Design the short hollow shaft that joins a belt pulley to the outermost of three nested drive tubes in a robot's forearm. Positions run from its pulley end.
- 0 to 26 mm: pulley, bore 40 H7, for a key 6 wide and 4 high.
- 26 to 41: ball bearing 40 x 68 x 15, which needs a shoulder in front.
- 60 to 80: the tube, 55 outside and 48 bore, with an internal spline of module 0.8, 62 teeth and 25 degrees pressure angle. It will be bonded on.
- Inside, a 25 mm shaft runs at its own speed. Its needle bush, 32 outside, sits at 0 to 20, and its ball bearing, 37 outside and 7 wide, is bonded in at 73 to 80.
- Torque 30 N m at most, in both directions, at up to 3,300 rpm.
- 400 a year.

Everything here shares one axis, so the hub is turned from C45 bar, and only the key seat and the spline need other machines.

Outside, it steps from 40 mm under the pulley and bearing to 46 mm, which is the bearing's shoulder, and then to the spline's 51.2 mm. The spline is hobbed, 20 mm long.

Inside, a 32 mm seat takes the needle bush and a 37 mm seat takes the ball bearing. Between them the bore is 29 mm, which leaves 2 mm round the inner shaft.

The tight place is under the key. Its seat is 2.5 mm deep, and over the needle bush only 20 - 2.5 - 16 = 1.5 mm of wall remains. A standard, higher key would cut deeper. The torque is small: in the plain 40 x 32 mm ring, 30 N m gives about 4 MPa of shear, so the thin strip is acceptable.

The model, in FreeCAD:

```python
"""Roll hub. Its axis is z, and its pulley end, the brief's 0, lies at z = -160; z rises toward the tube."""

import math
import FreeCAD as App
import Part
from FreeCAD import Vector

BEARING_FIT = 0.01
SLIP = 0.02
BOND = 0.03
KEY_L, KEY_WIDTH, KEY_SEAT = 22, 6, 2.5  # DIN 6885; low keys suit the hollow shafts
BULKHEAD_X = -134
PULLEY_L = 26
SHAFT_BORE, SHAFT_START = 48, -100  # roll shaft
SPLINE_MODULE = 0.8
SPLINE_ANGLE = 25
SPLINE_L = 20
X, Z = Vector(1, 0, 0), Vector(0, 0, 1)


def make_turned(points):
    """A turned piece about z: points are radius and z."""
    profile = [Vector(0, r, z) for r, z in points]
    face = Part.Face(Part.makePolygon(profile + profile[:1]))
    return face.revolve(Vector(0, 0, 0), Z, 360)


def key_seat(d, level):
    """The metal that a key seat takes away, on the +x side of a shaft."""
    x, r = d / 2 - KEY_SEAT, KEY_WIDTH / 2
    low, high = level - KEY_L / 2 + r, level + KEY_L / 2 - r
    a, b = Vector(x, -r, low), Vector(x, r, low)
    c, e = Vector(x, r, high), Vector(x, -r, high)
    wire = Part.Wire([
        Part.Arc(a, Vector(x, 0, low - r), b).toShape(),
        Part.LineSegment(b, c).toShape(),
        Part.Arc(c, Vector(x, 0, high + r), e).toShape(),
        Part.LineSegment(e, a).toShape(),
    ])
    return Part.Face(wire).extrude(X * (KEY_SEAT + 0.5))


def spline_points(teeth):
    """The outline of the involute spline that fits the tube."""
    angle = math.radians(SPLINE_ANGLE)
    pitch = SPLINE_MODULE * teeth / 2

    def involute(r):
        a = math.acos(min(1, pitch * math.cos(angle) / r))
        return math.tan(a) - a

    flank = []
    for k in (-1.25, 0, 1):
        r = pitch + k * SPLINE_MODULE
        flank.append((r, math.pi * SPLINE_MODULE / 4 / pitch + involute(pitch) - involute(r)))
    tooth = [(r, -a) for r, a in flank] + flank[::-1]
    points = []
    for k in range(teeth):
        for r, a in tooth:
            t = a + k * math.tau / teeth
            points.append((r * math.cos(t), r * math.sin(t)))
    return points


teeth = round(SHAFT_BORE / SPLINE_MODULE) + 2
ROLL_HEAD = SPLINE_MODULE * (teeth + 2)
ROLL_REAR = SHAFT_START + SPLINE_L  # where the hub ends
start = BULKHEAD_X - PULLEY_L
spline_start = ROLL_REAR - SPLINE_L

run, seat = (40 - SLIP) / 2, (40 + BEARING_FIT) / 2
# The head is turned oversize; the spline cut brings it down to ROLL_HEAD.
outside = [
    (run - 1, start),
    (run, start + 1),
    (run, BULKHEAD_X),
    (seat, BULKHEAD_X),
    (seat, BULKHEAD_X + 15),
    (23, BULKHEAD_X + 15),
    (23, spline_start),
    (ROLL_HEAD / 2 + 1, spline_start),
    (ROLL_HEAD / 2 + 1, ROLL_REAR - 2),
    (ROLL_HEAD / 2 - 1, ROLL_REAR),
]

socket = (37 + BOND) / 2
inside = [
    (16.5, start),
    (16, start + 0.5),
    (16, start + 20),
    (14.5, start + 20),
    (14.5, ROLL_REAR - 8),
    (17, ROLL_REAR - 8),
    (17, ROLL_REAR - 7),
    (socket, ROLL_REAR - 7),
    (socket, ROLL_REAR - 0.5),
    (socket + 0.5, ROLL_REAR),
]

spindle = make_turned(outside + inside[::-1])
spindle = spindle.cut(key_seat(40, start + PULLEY_L / 2))

outline = [Vector(x, y, spline_start) for x, y in spline_points(teeth)]
spline = Part.Face(Part.makePolygon(outline + outline[:1])).extrude(Z * SPLINE_L)
gaps = Part.makeCylinder(30, SPLINE_L, Vector(0, 0, spline_start)).cut(spline)

result = spindle.cut(gaps)
Part.show(result)
```
